Two of these carry each wheel of a pool floor cleaner on its fixed steel axle, one from each end of the hub.

The axle is 8.0 mm in diameter. Each end of the hub has a 12.0 mm bore, 7 mm deep with a 0.3 mm lead-in, which then narrows to 11.2 mm at the inner end and 10.9 mm at the outer end. Outside the hub's end face there is room for 15.3 mm in diameter. With that face as datum, the axle's collar stands 1.7 mm away at the inner end, and the hub cap 2.0 mm away at the outer end. The part takes the wheel's side thrust against both.

Speed is about 11 rpm, under water, with fine grit about and no grease. The worst load is 110 N on the wheel, shared equally by its two bushes. Make 600,000 a year, alike for both ends.

Acetal runs on steel with water as its only lubricant, and injection moulding suits the number.

The load is light: 55 N over 8 × 7.6 mm is 0.9 MPa. The bore is 8.24 mm, so the wheel still turns freely with fine grit about.

The body is 12.05 mm across, a 0.05 mm press in the hub, with a tapered end that starts it straight. At 6.5 mm long it stops short of the step 7 mm down, so the flange always seats first.

The flange is 15 mm across and 1.5 mm thick. It leaves 0.2 mm to the collar at one end and 0.5 mm to the cap at the other, so the wheel floats by 0.7 mm and never binds. The mould's gate goes on the plain end, which touches nothing, and the thrust face stays clean.

The model, in FreeCAD:

```python
"""Wheel bush."""

import FreeCAD as App
import Part
from FreeCAD import Vector

LEAD_IN, PRESS = 0.3, 0.05  # chamfer and interference of the pressed fits
AXLE_D = 8
BUSH_D, BUSH_LENGTH, BUSH_FLANGE = 12, 6.5, (15, 1.5)


def turned(*points):
    """A polygon of (radius, z), revolved about z."""
    corners = [Vector(r, 0, z) for r, z in points]
    profile = Part.Face(Part.makePolygon(corners + corners[:1]))
    return profile.revolve(Vector(0, 0, 0), Vector(0, 0, 1), 360)


def make_wheel_bush():
    """Pressed into the hub up to its flange, which lies below z = 0; the axle's collar and the hub cap shut it in."""
    bore, seat, end, (flange_d, thick) = AXLE_D / 2 + 0.12, (BUSH_D + PRESS) / 2, BUSH_LENGTH, BUSH_FLANGE
    return turned(
        (bore + 0.4, -thick),
        (flange_d / 2, -thick),
        (flange_d / 2, 0),
        (seat, 0),
        (seat, end - 1),
        (seat - LEAD_IN, end),
        (bore, end),
        (bore, 0.4 - thick),
    )


result = make_wheel_bush()
Part.show(result)
```
